One of these long members runs along each side of a classroom robot truck and ties its steering motor to the frame. Measured from its first hole, it takes horizontal pins from the motor at 16 and 32 mm, and vertical pins at 8 and 56 mm (cross beams above) and at 72 and 104 mm (a second member below). Pins are 4.76 mm in diameter with 6 mm collars 1.4 mm thick and a 5.5 mm lip at each end, and the beams they join lie on an 8 mm grid in both directions. Pupils want a hole at every grid point from 0 to 112 mm. The front wheels push up with 2 N at the 8 mm hole while the 72 mm hole holds. We need 20,000 a year.

Pins arrive from two directions, so the holes alternate: eight run crosswise and seven vertically, 8 mm apart. The section is 7.8 mm square, which leaves 0.2 mm between neighbours on the grid. Every hole is 4.9 mm with 6.2 x 0.8 mm counterbores for the pin's collar and lip.

It is injection moulded in ABS. The mould opens along the crosswise holes, and two side slides form the vertical ones. A solid square bar would sink as it cools, so both side faces have pockets 5 mm wide and 2 mm deep around each vertical hole. They leave a 6.8 mm boss with a wall of 0.95 mm round the hole.

The weakest section is through a vertical hole, with a section modulus of about 20 mm³. The load gives 2 N x 64 mm = 128 N·mm there, or about 6 MPa, which ABS carries easily. The top, underside and ends have 0.6° of draft. The pocket walls have 1°, since with none all 14 pockets would drag on the mould. This narrows each pocket from 5 mm at its mouth to 4.93 mm at its floor.

The model, in build123d:

```python
"""Rail 15. The origin is the middle of the first hole; x runs along the rail, y up and z across the truck."""

import math
from functools import cache
from build123d import *

GRID = 8
BEAM_T = 7.8
HOLE_D, CBORE_D, CBORE_DEEP, LEAD_IN = 4.9, 6.2, 0.8, 0.1
AXLE_D, AXLE_RIB = 4.75, 1.8  # 4.8 less running play
GRIP, WAIST = 0.02, 1.0  # for cross holes, of which this rail has none: GRIP smaller than the axle along the waist, free elsewhere
DRAFT = 0.6
RAIL_BOSS_D, RAIL_POCKET_W, RAIL_POCKET_DEEP, RAIL_POCKET_DRAFT = 6.8, 5.0, 2.0, 1  # the pocket's width is at its mouth
SLOPE = math.tan(math.radians(DRAFT))
POCKET_SLOPE = math.tan(math.radians(RAIL_POCKET_DRAFT))


def turned(*outline):
    """A solid of revolution about z from (radius, z) corners."""
    with BuildPart() as solid:
        with BuildSketch(Plane.XZ):
            Polygon(*outline, align=None)
        revolve()
    return solid.part


@cache
def pin_hole(thick=BEAM_T):
    """The counterbored pin hole through a beam, about z."""
    r, face = HOLE_D / 2, thick / 2
    floor = face - CBORE_DEEP
    half = [(r + floor * SLOPE, floor - LEAD_IN), (r + floor * SLOPE + LEAD_IN, floor), (CBORE_D / 2 - 0.02, floor), (CBORE_D / 2, face)]
    return turned((0, -face), *[(a, -z) for a, z in half[::-1]], (r, 0), *half, (0, face))


def cross(tips, rib):
    with BuildSketch() as section:
        Rectangle(tips + 1, rib)
        Rectangle(rib, tips + 1)
        Circle(tips / 2, mode=Mode.INTERSECT)
    return section.sketch


def cross_seat(wider=0):
    """The section of a cross hole at its waist, or so much wider."""
    return cross(AXLE_D - GRIP + wider, AXLE_RIB - GRIP + wider)


@cache
def axle_hole(low=-BEAM_T / 2, high=BEAM_T / 2, waist=0):
    """The cross hole along z: drafted from both faces to the waist that grips, with a lead-in."""
    with BuildPart() as hole:
        for face in (low, high):
            way, deep = math.copysign(1, waist - face), max(abs(waist - face) - WAIST / 2, 0.55)
            mouth = Plane(origin=(0, 0, face), x_dir=(1, 0, 0), z_dir=(0, 0, way))
            extrude(mouth * cross_seat(2 * deep * SLOPE), amount=deep, taper=DRAFT)
            add(turned((0, face), (2.0, face), (1.1, face + way * 0.5), (0, face + way * 0.5)))
        extrude(Plane.XY.offset(low) * cross_seat(), amount=high - low)
    return hole.part


def rail_holes(kinds):
    """Cutters for holes that alternate between z and y; "o" is a pin hole, "+" a cross hole."""
    return [Pos(GRID * i, 0, 0) * Rot(90 * (i % 2), 0, 0) * (pin_hole() if kind == "o" else axle_hole()) for i, kind in enumerate(kinds)]


kinds = "o" * 15

last, half = GRID * (len(kinds) - 1), BEAM_T / 2
with BuildPart() as beam:
    with BuildSketch():
        SlotCenterPoint((last / 2, 0), (last, 0), BEAM_T)
        if len(kinds) % 2 == 0:
            with Locations((last, 0)):
                Rectangle(BEAM_T + 1, BEAM_T)
    extrude(amount=half, taper=DRAFT)
    for i in range(1, len(kinds) - 1, 2):
        with BuildPart(mode=Mode.SUBTRACT):
            with BuildSketch(Plane.XY.offset(half)):
                with Locations((GRID * i, 0)):
                    Rectangle(GRID + 4, RAIL_POCKET_W)
            extrude(amount=-RAIL_POCKET_DEEP, taper=RAIL_POCKET_DRAFT)
            with Locations((GRID * (i - 1), 0, half), (GRID * (i + 1), 0, half)):  # the crosswise holes' bosses, BEAM_T across at the pocket's mouth
                Cone(half * (1 + POCKET_SLOPE), half * (1 - POCKET_SLOPE), BEAM_T, mode=Mode.SUBTRACT)
            with Locations((GRID * i, 0, 0)):
                Cylinder(RAIL_BOSS_D / 2, BEAM_T, rotation=(90, 0, 0), mode=Mode.SUBTRACT)
    if len(kinds) % 2 == 0:
        with BuildSketch(Plane.XZ):
            with Locations((last + half, 0)):
                Rectangle(BEAM_T, 2 * BEAM_T)
            with Locations((last, 0)):
                Circle(half, mode=Mode.SUBTRACT)
        extrude(amount=BEAM_T, both=True, mode=Mode.SUBTRACT)
    mirror(about=Plane.XY)
    add(rail_holes(kinds), mode=Mode.SUBTRACT)

result = beam.part
```
